A drone's camera tilts between two supports. This one carries the free end, on a small ball bearing.

- Datum: the middle of the foot, on a rail 9 mm wide; x forward, z up.
- Two M3 screws rise through the rail at x = ±5 mm.
- Tilt axis: x = 3, z = 39.
- Bearing: 3 x 7 x 3 mm, to be bonded in, its face towards the camera 27.5 mm inboard of the datum. A 3 mm pin on the camera passes through it and ends 1 mm beyond.
- The camera's turning boss ends 29 mm inboard; nothing fixed may touch it.
- Bumps load the bearing with up to 14 N fore and aft. The servo's torque is taken elsewhere.
- The bearing must line up with the servo across the camera.
- Yearly need: 150.

The bearing hangs almost 28 mm inboard of its foot, so the shape is a gusset. A 4 mm web sweeps from the foot to the bearing in an arc, with an oval opening in it. An upright flange along its outer edge stiffens it fore and aft. Where that flange is narrowest, 8 x 4.5 mm, a bump gives 14 × 21 / 48 = 6 MPa of bending even without the web's help. The 28 mm offset adds a twist of 14 × 28 = 392 N mm, or about 10 MPa of shear, which is still low for PA12.

A barrel of 13 mm runs along the tilt axis and ends 28 mm inboard, which leaves 1 mm to the camera's turning boss.

Sintered PA12 gives the shape without a tool, but not a bearing fit. So the piece is built along the seat's axis, and the seat is then drilled and reamed to 7.03 mm, 3.5 deep. The bearing is bonded there. A smaller bore behind it clears the pin's end.

The foot has two 4 mm holes from below for heat-set M3 inserts.

CAD program (CadQuery, mm):

```python
"""Pivot bracket. The brief's datum, the middle of the foot, lies at (143, 56, 9) here; x is forward, z up, and inboard is towards -y."""

import cadquery as cq

NOSE_RAIL_Y = 56
NOSE_TOP = 9
TILT_X, TILT_Z, FOOT_SCREWS = 146, 48, (138, 148)
TILT_SEAT, TILT_SEAT_DRILL = (7.03, 3.5), 6.8  # drilled and reamed after sintering
BARREL_D, BARREL_IN, BARREL_OUT, UPRIGHT_EDGE = 13, 28, 60.5, 1.2


def make_pivot_bracket():
    middle, inner = sum(FOOT_SCREWS) / 2, NOSE_RAIL_Y - 4.5
    barrel = (
        cq.Workplane("XZ", origin=(TILT_X, BARREL_IN, TILT_Z))
        .circle(BARREL_D / 2)
        .extrude(BARREL_IN - BARREL_OUT)
        .edges("%CIRCLE")
        .fillet(UPRIGHT_EDGE)
    )
    web = (
        cq.Workplane("YZ", origin=(TILT_X, 0, 0))
        .moveTo(BARREL_IN + 1, TILT_Z - 6)
        .radiusArc((inner + 0.5, NOSE_TOP + 2), 34)
        .lineTo(BARREL_OUT - 1, NOSE_TOP + 2)
        .lineTo(BARREL_OUT - 1, TILT_Z)
        .lineTo(BARREL_IN + 1, TILT_Z)
        .close()
        .moveTo(49.5, 37)
        .ellipse(7.5, 4, rotation_angle=-42)
        .extrude(2, both=True)
        .faces("<X or >X")
        .edges("not %LINE")
        .fillet(UPRIGHT_EDGE)
    )
    plate = (
        cq.Workplane("XZ", origin=(0, NOSE_RAIL_Y, 0))
        .polyline([
            (middle - 10, NOSE_TOP), (middle + 10, NOSE_TOP),
            (middle + 9, 17), (TILT_X + 4, 27), (TILT_X + 4, TILT_Z),
            (TILT_X - 4, TILT_Z), (TILT_X - 4, 27), (middle - 9, 17),
        ])
        .close()
        .extrude(NOSE_RAIL_Y - BARREL_OUT)
        .edges("|Y").filter(lambda e: abs(e.Center().z - 27) < 0.01).fillet(10)
        .edges("|Y").filter(lambda e: abs(e.Center().z - 17) < 0.01).fillet(5)
    )
    foot = (
        cq.Workplane("XY", origin=(middle - 9, inner, NOSE_TOP))
        .box(18, BARREL_OUT - 1 - inner, 17 - NOSE_TOP, centered=False)
        .edges("|Z")
        .fillet(2)
    )

    # bearing 683
    seat_r, drill_r, bore_r = TILT_SEAT[0] / 2, TILT_SEAT_DRILL / 2, 5.6 / 2
    drill_depth = TILT_SEAT[1] + 0.5
    seat = (
        cq.Workplane("XY", origin=(TILT_X, BARREL_IN, TILT_Z))
        .polyline([
            (0, 0), (seat_r, 0), (seat_r, TILT_SEAT[1]),
            (drill_r, TILT_SEAT[1]), (drill_r, drill_depth),
            (bore_r, drill_depth + 0.6 * (drill_r - bore_r)),
            (bore_r, 12), (0, 12),
        ])
        .close()
        .revolve(360, (0, 0, 0), (0, 1, 0))
    )
    screws = (
        cq.Workplane("XY", origin=(0, 0, NOSE_TOP))
        .pushPoints([(x, NOSE_RAIL_Y) for x in FOOT_SCREWS])
        .circle(4 / 2)
        .extrude(6.5)
    )
    return web.union(plate).union(foot).union(barrel).cut(seat).cut(screws)


result = make_pivot_bracket()
```
